Behind the decorative face of a rack drawer sits a structural wall, which is yours. It joins the box, carries the face and holds the latch.

Datum: x from the centre, y back from the face's rear, z up from the unit's lower edge. The box is 403 mm wide inside, with its floor at z 6, its sides up to z 210 and its front edge at y 1.

The face lies flat on your part. It has M4 x 6 studs with 5.5 mm feet at x ±180, z 30 and 190, and at x ±45, z 190. It must be adjustable by 0.5 mm every way. The nuts have 10 mm flanges.

The latch body is 43.5 x 40 mm, centred at z 183.5, and needs 0.2 mm all round. Its bolt sweeps down to z 153 close behind you. A finger draws the drawer open with 30 N there; a tug puts 150 N on it. Indoors; 3,000 a year.

The latch pulls in the middle of a 400 mm span, so stiffness there matters most. I use 1.5 mm DC01 and press a bead into it, 5 mm deep and 370 mm long at its base. The bead is centred at z 139, so its upper edge is at z 151, just below the bolt's sweep. It rises to the inside, so the front stays flat for the face.

Three flanges, 16 mm deep, go inside the box, on the floor and against both sides, for spot welding. As the box's edge is 1 mm back, nothing keeps the face off the wall.

The latch cutout is 43.9 x 40.4 mm and leaves a 6.3 mm band above it. The stud holes are 6.5 mm, which gives the 5.5 mm feet their 0.5 mm all round and still leaves the nuts a seat.

A turret punch cuts the holes and forms the bead. The powder coat is masked under the nuts, so that the face is bonded.

The model, in CadQuery:

```python
"""Front wall. Laps inside the box and carries face and latch"""

import cadquery as cq

T = 1.5  # 16 gauge
BOX_T = 1
BOX_W = 405
BOX_TOP = 210
RIM_R = 4
BOX_Z = 5  # room for the loaded floor to sag
LAP, CORNER_GAP = 16, 0.5  # the end walls' spot-weld flanges
FRONT_T = T  # the front wall is thicker than the box, as it carries the latch
BEAD_L, BEAD_W, BEAD_H, BEAD_Z = 360, 14, 5, 139  # stiffens it under the latch
STUD_FOOT = (5.5, 0.8)
STUD_X, STUD_INNER, STUD_LOW, STUD_HIGH = 180, 45, 30, 190  # at the corners and beside the latch
STUDS = [(side * x, z) for side in (-1, 1) for x, z in ((STUD_X, STUD_LOW), (STUD_X, STUD_HIGH), (STUD_INNER, STUD_HIGH))]
FACE_SET = 0.5  # room round the studs, to set the face's gaps
LATCH_Z = 183.5
WINDOW_W = 39.5
WALL = 2
FIT = 0.2
GUIDE_H = 40
BODY_W = WINDOW_W + 2 * WALL
CUTOUT_W, CUTOUT_H, CUTOUT_R = BODY_W + 2 * FIT, GUIDE_H + 2 * FIT, 1


def block(y, z, width, depth, height):
    """Box centred in x, with its low front edge at y and z."""
    return cq.Workplane("XY", origin=(0, y, z)).box(width, depth, height, centered=(True, False, False))


t = FRONT_T
side, floor = BOX_W / 2 - BOX_T - t / 2, BOX_Z + BOX_T
low = floor + 2 * t + CORNER_GAP

# the front with its side flanges; the inside radius is one thickness
wall = block(0, low, 2 * side + t, LAP, BOX_TOP - low).edges("|Z and <Y").fillet(2 * t)
wall = wall.cut(block(t, low, 2 * side - t, LAP, BOX_TOP - low).edges("|Z and <Y").fillet(t))
wall = wall.edges("|X and >Y and >Z").fillet(RIM_R)

# the floor flange
foot_w = 2 * (side - 1.5 * t)
foot = block(0, floor, foot_w, LAP, LAP).edges("|X and <Y and <Z").fillet(2 * t)
foot = foot.cut(block(t, floor + t, foot_w, LAP, LAP).edges("|X and <Y and <Z").fillet(t))
wall = wall.union(foot)

# openings for the latch and the studs
cutout = (
    cq.Workplane("XZ", origin=(0, 0, LATCH_Z))
    .rect(CUTOUT_W, CUTOUT_H)
    .extrude(-t)
    .edges("|Y")
    .fillet(CUTOUT_R)
)
studs = cq.Workplane("XZ").pushPoints(STUDS).circle(STUD_FOOT[0] / 2 + FACE_SET).extrude(-t)
wall = wall.cut(cutout).cut(studs)

# the bead is pressed inward, with 45 degree flanks
press = (
    cq.Workplane("XZ", origin=(0, -t, BEAD_Z))
    .slot2D(BEAD_L + 2 * BEAD_H, BEAD_W + 2 * BEAD_H)
    .extrude(-(t + BEAD_H))
    .faces(">Y")
    .edges()
    .chamfer(BEAD_H)
)
wall = wall.union(press.translate((0, t, 0))).cut(press)

result = wall
```
